The deck is the surface under the instrument's lid. It guides the pouch into its slot and carries lid and latch. Take x from the middle, y from the cover's rear, z above the bench.

- Cover opening: half width 90.8 at y 168, 82.8 at y 311; front y 316, with a 19.4 mm wide lobe round the button.
- Pouch: 126 mm wide, 148 over its ears at y 225 to 235. It drops behind y 233 onto a ledge at z 123.5. Its film, 123 mm wide, hangs into the slot and stands above the pouch as a flap. The slot's mouth ends at y 237.5.
- Supports: z 140, M3 threads at x ±83, y 176 and 207. The front rests on two plain edges, 1.9 mm thick, at x ±71, y 244 to 289.
- Lid: underside z 149, 4 mm rod at y 192, z 145.5, knuckles x ±56 to 64; opens 104°.
- Latch hook: 4.76 mm thick, 4 mm pin at y 307.6, z 115; spring below at y 321.6.
- Button: 12 mm, stem 5, y 326, 3 mm travel, 10 N.
- Lid-lifting plunger: 4 × 18 mm, x −11.5, y 307.6.
- Lid's striker, which the hook holds: 22 mm wide, 1.2 thick, y 307.6, down to z 130.5.
- Sensors, 4 × 22 mm, lying along y: for the pouch at x −66, z 129.5, y 235.5 to 257.5; for the lid at x 7.2, z 132.5, y 284.2 to 306.2.
- Status light's board: against the deck at y 337, with 2.9 mm tapping screws at x ±11, z 118.

Spills are wiped up. 1,000 yearly.

Hook, button, plunger and hinge must agree with one another, so one casting holds them all. Its walls range from thin rims to solid blocks; reaction-cast polyurethane allows that, and an aluminium tool with four slides suits 1,000 a year. It is painted black.

Behind the latch the top is 3 mm thick at z 143, with a raised rim up to the lid. The plan leaves 1.2 mm to the cover's opening.

In front of the slot a 45° ramp leads the film down, and its lip ends at y 237, inside the slot's mouth, so spills drip into the slot. It also gives a thumb room beside the pouch. The ear notches widen by 2 mm over their top 5 mm.

Ears outside the lid's knuckles carry the rod in 4.2 mm holes. Slopes behind them stop the lid at 104°.

A housing under the front encloses the hook, with 0.2 mm beside it at its narrowest. The button's stem runs in a 5.3 mm guide.

The model, in CadQuery:

```python
"""Deck."""

from math import cos, radians, sin, tan
import cadquery as cq

HALF = 104
CLEAR = {2.5: 2.9, 3: 3.4, 4: 4.5}
DRAFT = 1
LIGHT_Z = 118
WELL = [(90, 169), (88, 240), (82, 310), (0, 315)]  # half of the outline from which deck and cover opening are offset
WELL_R = 25
BUTTON_Y, BUTTON_D, COLLAR_D = 326, 12, 17
FILM_Y = 233
BAY_Y = 209
PLATE_HALF = 70
SLOT_HALF = 62
LEDGE_Z = 123.5
PLATE_TOP = 140
DOSE_Z = 128
LATCH_SPRING = (4.8, 0.6, 14.5)
POUCH_SENSOR, SENSOR = (-66, DOSE_Z + 1.5), (4, 22)  # it faces the seated pouch's ear, or else the black bay
DECK_T = 3
SHELF_T = 5
SHELF_Y = 293
LID_Z = 149
DECK_Z = PLATE_TOP + DECK_T
BAY = [(64.5, 183.5), (64.5, 224), (75, 224), (75, 235), (69.5, 235), (69.5, 240.5)]
NOTCH_FLARE, RAMP_FOOT, RAMP_R = (2, 5), (FILM_Y + 4, LEDGE_Z + 1.3), 15  # flare: width, depth; the ramp rises at 45 degrees from its foot
DECK_SCREWS = [(x, y) for x in (-83, 83) for y in (176, 207)]
HINGE_Y = 192
HINGE_Z = 145.5
HINGE_D = 4
HINGE_HALF = 72.5
LID_OPEN = 104
EAR = (64.5, 69.5)
EAR_R = 5
STOP_W = 13
STRIKER_Y = 307.6
PIVOT_Z = 115
HOOK_T = 4.76
HOOK_Z = 134
HOOK_SPRING = 14
PRESS = 3
LID_SENSOR_X = 7.2
SPRING_SEAT = PIVOT_Z - 0.5
LATCH_FLOOR = SPRING_SEAT - LATCH_SPRING[2]
POCKET_Z = HOOK_Z - 6
HOOK_BACK = STRIKER_Y + 10.7
KICKER_X = -11.5
KICKER = (4, 18, 7)
BUTTON_Z = 148
BUTTON_STEM = 5
GUIDE_FOOT = 131
LAMP_Y = 337


def across(y):
    """The upright plane at y, with x and z as its axes."""
    return cq.Plane.named("XZ", origin=(0, y, 0))


def both(half):
    """A half outline followed by its mirror image."""
    return [*half, *((-x, y) for x, y in reversed(half) if x)]


def rods(points, d, z0, z1, plane="XY"):
    """Cylinders from z0 to z1 over a plane: holes when cut, bosses when added."""
    return cq.Workplane(plane).workplane(offset=z0).pushPoints(points).circle(d / 2).extrude(z1 - z0)


def slab(x0, x1, y0, y1, z0, z1):
    return cq.Workplane(origin=(x0, y0, z0)).box(x1 - x0, y1 - y0, z1 - z0, centered=False)


def outline(points):
    """A closed wire through the corners."""
    return cq.Wire.makePolygon(points, close=True)


def loft(*sections):
    """A solid through level outlines, each given with its height."""
    return cq.Workplane(obj=cq.Solid.makeLoft([wire.translate(cq.Vector(0, 0, z)) for z, wire in sections]))


def well(inset=0):
    """The outline that deck and lid share, moved inward by inset; the cover's opening lies 0.8 outside it."""
    (x0, y0), (x1, y1), (x2, y2), (_, y3) = WELL
    wire = (
        cq.Workplane()
        .moveTo(x0 - inset, y0 + inset)
        .threePointArc((x1 - inset, y1), (x2 - inset, y2 - inset))
        .threePointArc((0, y3 - inset), (inset - x2, y2 - inset))
        .threePointArc((inset - x1, y1), (inset - x0, y0 + inset))
        .close()
        .val()
    )
    wire = wire.fillet2D(WELL_R - inset, [v for v in wire.Vertices() if v.Y > y1])
    return wire.fillet2D(5 - inset, [v for v in wire.Vertices() if v.Y < y1])


def bay(out=0, start=BAY[0][1]):
    """The outline of the loading bay from start to its front, grown by out."""
    half = [(BAY[0][0], start), *BAY[1:]]
    return outline(both([(x + out, y + out if y > FILM_Y else y - out) for x, y in half]))


def bay_ramp():
    """What is cut from the bay's front wall: it leads the film to the slot, and lets a thumb down beside the pouch's flap."""
    y, z = RAMP_FOOT
    brow = (y + DECK_Z - z, DECK_Z)
    run = RAMP_R * tan(radians(45 / 2))  # from the brow to either end of its rounding
    return (
        cq.Workplane("YZ")
        .moveTo(y, z)
        .lineTo(brow[0] - run * cos(radians(45)), brow[1] - run * sin(radians(45)))
        .tangentArcPoint((brow[0] + run, DECK_Z), relative=False)
        .lineTo(brow[0] + RAMP_R, DECK_Z)
        .lineTo(y, LID_Z)
        .close()
        .extrude(SLOT_HALF, both=True)
    )


shelf, cheek, floor, slope = DECK_Z - DECK_T, HOOK_T / 2 + 0.2, LATCH_FLOOR, tan(radians(DRAFT))
foot, front = LEDGE_Z + 0.3, BAY[-1][1]
lean = radians(LID_OPEN - 90)
touch, stop, heel = ((HINGE_Y - EAR_R * sin(lean) - back, HINGE_Z + EAR_R * cos(lean) - back * tan(lean)) for back in (0, 3.2, 12))

deck = loft((shelf - SHELF_T, well(0.65)), (LID_Z, well(0.4)))
collar_h = LID_Z - shelf + SHELF_T
collar_d = COLLAR_D - 2 * slope * collar_h
deck = deck.union(
    cq.Workplane(origin=(0, BUTTON_Y - 10, shelf - SHELF_T))
    .slot2D(20 + collar_d, collar_d, 90)
    .workplane(offset=collar_h)
    .slot2D(20 + COLLAR_D, COLLAR_D, 90)
    .loft()
)
deck = deck.cut(slab(-HALF, HALF, 0, SHELF_Y - DECK_T, 0, PLATE_TOP))
basin = loft((shelf, well(2.8)), (LID_Z + 1, well(2.6)))
deck = deck.cut(basin.cut(slab(-HALF, HALF, 0, SHELF_Y, 0, DECK_Z)))

# walls of the loading bay
wall_y = BAY_Y + 0.5 + 3
deck = deck.union(loft((foot, bay(3 - slope * (PLATE_TOP - foot), wall_y)), (PLATE_TOP, bay(3, wall_y))))
deck = deck.cut(loft((LEDGE_Z + DECK_T, bay()), (LEDGE_Z + DECK_T + 20, bay(20 * tan(radians(DRAFT / 2))))))
deck = deck.cut(slab(-BAY[0][0], BAY[0][0], BAY_Y, front, LEDGE_Z, LEDGE_Z + DECK_T))

# the ramp's lip drips into the slot's mouth
deck = deck.union(
    cq.Workplane("YZ")
    .polyline([RAMP_FOOT, (RAMP_FOOT[0], foot), (front + 1, foot), (front + 1 + shelf - foot, shelf), (front + 1, shelf), (front + 1, foot + 7)])
    .close()
    .extrude(SLOT_HALF + 2, both=True)
)
deck = deck.cut(bay_ramp())

# the notches' mouths gather the pouch's ears
(x, y0), (_, y1), (flare, depth) = *BAY[2:4], NOTCH_FLARE
deck = deck.cut(loft(*((z, outline(both([(x + out, y0 - out), (x + out, y1 + out)]))) for z, out in ((DECK_Z - depth, 0), (DECK_Z, flare)))))

# hinge ears; the open lid stands on the slopes behind them
ear = (
    cq.Sketch()
    .polygon([touch, heel, (heel[0], DECK_Z), (BAY_Y + 3, DECK_Z), (HINGE_Y + 3, LID_Z - 0.5), touch])
    .push([(HINGE_Y, HINGE_Z)])
    .circle(EAR_R)
    .reset()
    .clean()
)
for s in (-1, 1):
    side = cq.Plane.named("YZ", origin=(s * EAR[0], 0, 0))
    deck = deck.union(cq.Workplane(side).placeSketch(ear).extrude(s * (EAR[1] - EAR[0])))
    deck = deck.union(
        cq.Workplane(side)
        .polyline([stop, heel, (heel[0], DECK_Z), (stop[0], DECK_Z)])
        .close()
        .extrude(s * STOP_W)
    )
deck = deck.cut(rods([(HINGE_Y, HINGE_Z)], HINGE_D + 0.2, -EAR[1], EAR[1], "YZ"))
for s in (-1, 1):  # room for the rod's clips
    deck = deck.cut(rods([(HINGE_Y, HINGE_Z)], 7.6, s * EAR[1], s * (HINGE_HALF + 1), "YZ"))
deck = deck.cut(rods([(HINGE_Y, HINGE_Z)], HINGE_D + 0.6, HINGE_HALF, HALF, "YZ"))  # the rod's way in

# latch housing
deck = (
    deck.union(slab(-6, 6, 299, LAMP_Y, floor - 4, shelf - SHELF_T))
    .union(slab(-16, 16, LAMP_Y - 10, LAMP_Y, LIGHT_Z - 5, LIGHT_Z + 5))
    .union(slab(0, 12, 299, STRIKER_Y, HOOK_Z - 6, shelf))
    .union(slab(KICKER_X - 4.5, -6, STRIKER_Y - 5, STRIKER_Y + 5, PIVOT_Z + 5, POCKET_Z))
)
hook_room = (
    cq.Workplane(origin=(0, 0, floor))
    .polyline(both([(cheek + slope * (LAMP_Y - 5 - SHELF_Y), SHELF_Y), (cheek, LAMP_Y - 5)]))
    .close()
    .extrude(GUIDE_FOOT - 1 - floor)
)
deck = (
    deck.cut(hook_room)
    .cut(slab(-3.4, 3.4, SHELF_Y, HOOK_BACK, 0, POCKET_Z))
    .cut(slab(-3.4, 3.4, STRIKER_Y, HOOK_BACK, POCKET_Z, shelf + 2))
    .cut(slab(-12, 12, STRIKER_Y - 3, STRIKER_Y + 3, POCKET_Z, shelf))
    .cut(rods([(KICKER_X, STRIKER_Y)], KICKER[2] + 1, POCKET_Z, shelf))
    .cut(rods([(KICKER_X, STRIKER_Y)], KICKER[0] + 0.1, PIVOT_Z, POCKET_Z))
)

# boss of the pouch sensor
deck = deck.union(slab(0.4 - PLATE_HALF, -SLOT_HALF - 1, front + 1, front + 9, foot + 1, PLATE_TOP))
deck = deck.cut(rods([POUCH_SENSOR], SENSOR[0] + 0.1, 0, -SENSOR[1], across(BAY[3][1])))

deck = deck.cut(slab(-7, 7, HOOK_BACK, LAMP_Y - 5, LIGHT_Z + 5, GUIDE_FOOT))
deck = deck.cut(rods([(0, BUTTON_Y)], BUTTON_D + 0.8, BUTTON_Z - PRESS, LID_Z))
deck = deck.cut(rods([(0, BUTTON_Y)], BUTTON_STEM + 0.3, GUIDE_FOOT, LID_Z))
deck = deck.cut(rods([(0, STRIKER_Y + HOOK_SPRING)], 2.3, floor - 4, floor))  # a screw's tip locates the latch spring
deck = deck.cut(rods([(STRIKER_Y, PIVOT_Z)], HINGE_D + 0.2, -6, 6, "YZ"))

# saddle of the lid sensor, open to the side
deck = deck.cut(
    cq.Workplane(across(STRIKER_Y - 2))
    .center(LID_SENSOR_X + 2.5, HOOK_Z - 1.5)
    .slot2D(5 + SENSOR[0] + 0.1, SENSOR[0] + 0.1)
    .extrude(8)
)
deck = deck.cut(rods([(-11, LIGHT_Z), (11, LIGHT_Z)], 2.3, 0, 10, across(LAMP_Y)))
deck = (
    deck.copyWorkplane(cq.Workplane(origin=(0, 0, DECK_Z)))
    .pushPoints(DECK_SCREWS)
    .cskHole(CLEAR[3], 2 * 2.8, 90, depth=DECK_T)
)

result = deck
```
